- Leads the pull of an M10 eye bolt, screwed in from above the roof, into a rack upright of a capacitor cabinet.
- Datum: the upright's carrying face and the underside of the roof.
- The eye bolt stands 22 mm outboard of that face, above the upright, whose top ends 33 mm below the roof.
- The upright has two 6.6 mm holes in line with the eye bolt, 48.5 and 73.5 mm below the roof. Its face is flat for 20 mm to each side of them.
- The cabinet weighs about 190 kg and has four lifting points. Two opposite ones may carry it all: 190 × 9.81 / 2 = 930 N each, upward.
- Room: the roof's folded edge starts 40 mm outboard; a fan plate lies 99 mm below the roof.
- Indoors, dry. 2,400 a year.

The pull acts 22 mm to the side of the face that must take it, so the bracket is an angle. One leg lies flat under the roof and holds the eye bolt's nut; the other runs down the inner face of the upright to the two bolts.

Bending sets the thickness. From the eye bolt to the middle of the 4.76 mm upright leg is 24.4 mm. At the upper bolt hole 33.4 mm of width is left, so 930 × 24.4 / (33.4 × 4.76² / 6) = 180 MPa, and direct pull adds 6. S235 yields at 235. Plate of 3 mm would see over 400 MPa.

The width of 40 mm uses the whole flat of the upright. The top leg ends 39 mm outboard, just short of the roof's fold. A 14 mm hole takes a pressed-in M10 nut, because no spanner reaches there once the cabinet is closed.

Laser cut, folded once, tumbled and zinc plated.

CAD program (FreeCAD, mm):

```python
"""Lifting bracket. Leads an eye bolt's pull from under the roof into the upright; x = 0 is the upright's face, z = 0 the roof's inside"""

import math
import FreeCAD as App
import Part
from FreeCAD import Vector

SKIN = 1.52
CLEAR = {3: 3.4, 4: 4.5, 5: 5.5, 6: 6.6, 8: 9, 10: 11, 12: 13.5}  # clearance holes
CLINCH_HOLE = {4: 5.4, 6: 8.7, 8: 10.5, 10: 14, 12: 17}
HEIGHT = 1400
RACK_X = 355  # half the clear opening
LIFT_X, LIFT_T, LIFT_W, LIFT_BOLTS = 377, 4.76, 40, (1325, 1350)  # brackets for M10 eye bolts
X, Y, Z = Vector(1, 0, 0), Vector(0, 1, 0), Vector(0, 0, 1)


def strip(bottom, end, t, width):
    """An upright leg and a top leg, joined by a bend; r is the inside radius."""
    r = t
    y = -width / 2
    centre = Vector(r, y, -t - r)
    diagonal = Vector(-math.sqrt(0.5), 0, math.sqrt(0.5))

    a = Vector(-t, y, bottom)
    b = Vector(-t, y, centre.z)
    c = Vector(centre.x, y, 0)
    d = Vector(end, y, 0)
    e = Vector(end, y, -t)
    f = Vector(centre.x, y, -t)
    g = Vector(0, y, centre.z)
    h = Vector(0, y, bottom)

    profile = Part.Wire([
        Part.makeLine(a, b),
        Part.Arc(b, centre + diagonal * (r + t), c).toShape(),
        Part.makeLine(c, d),
        Part.makeLine(d, e),
        Part.makeLine(e, f),
        Part.Arc(f, centre + diagonal * r, g).toShape(),
        Part.makeLine(g, h),
        Part.makeLine(h, a),
    ])
    return Part.Face(profile).extrude(Y * width)


bolts = [(0, z + SKIN - HEIGHT) for z in LIFT_BOLTS]
bracket = strip(bolts[0][1] - 11, LIFT_X - RACK_X + 17, LIFT_T, LIFT_W)
holes = [Part.makeCylinder(CLEAR[6] / 2, LIFT_T, Vector(-LIFT_T, y, z), X) for y, z in bolts]
holes.append(Part.makeCylinder(CLINCH_HOLE[10] / 2, LIFT_T, Vector(LIFT_X - RACK_X, 0, -LIFT_T), Z))

result = bracket.cut(holes)
Part.show(result)
```
